A 20 mm torch cable stands still inside a steel tube that turns with a robot's last axis, up to a full turn each way at 700°/s, and must be kept from rubbing on the steel. The tube has a 25 mm bore and is 53 mm long; at its rear end a fixed, rounded mouth of 22.5 mm leads the cable in from 1 mm away, and at its front end, our datum, there is a 45 mm recess that a sensor with a 25 mm opening closes, leaving a gap of 1.8 mm. It has to be replaceable from the front with the torch off and run without grease; 400 a year.

Tube and cable leave only 2.5 mm all round, so the liner must be thin and slippery. Acetal runs dry against a cable jacket, and turning it from rod gives a smooth bore without a tool to pay for.

The outside is 24.8 mm, which slides into the 25 mm tube by hand. The bore is 23, so the wall is 0.9 mm and the cable keeps 1.5 mm of room all round. The bore is also a little wider than the 22.5 mm mouth behind it. The cable, coming through that mouth, doesn't meet the liner's rear edge.

It covers the tube's full 53 mm. At the front a collar 30 mm across and 1.5 thick lies in the 1.8 mm gap. The collar is wider than the tube's bore and the sensor's opening, so the liner can't wander either way. Once the sensor is off, it pulls straight out.

The model, in CadQuery:

```python
"""Wrist liner. Keeps the torch cable off the turning tube, in front of the fixed, rounded mouth. The sensor's spigot shuts its collar in.

z points forward, and the tube's front end, the datum, is at z = 7."""

import cadquery as cq

HORN_TO = 44
J6_OUTPUT_X = 91
FLANGE_FACE = 102

TUBE_BORE = 25

FLANGE_HEIGHT, PILOT_DEPTH = FLANGE_FACE - J6_OUTPUT_X, 4
TUBE_START, TUBE_END = HORN_TO + 1 - J6_OUTPUT_X, FLANGE_HEIGHT - PILOT_DEPTH
LINER_BORE = 23

sleeve = (
    cq.Workplane("XY", origin=(0, 0, TUBE_START))
    .circle((TUBE_BORE - 0.2) / 2)
    .extrude(TUBE_END - TUBE_START)
    .faces("<Z").edges().chamfer(0.3)
)

collar = (
    cq.Workplane("XY", origin=(0, 0, TUBE_END))
    .circle(30 / 2)
    .extrude(1.5)
    .edges("%CIRCLE").chamfer(0.3)
)

result = sleeve.union(collar).faces(">Z").workplane(origin=(0, 0, 0)).hole(LINER_BORE)
```
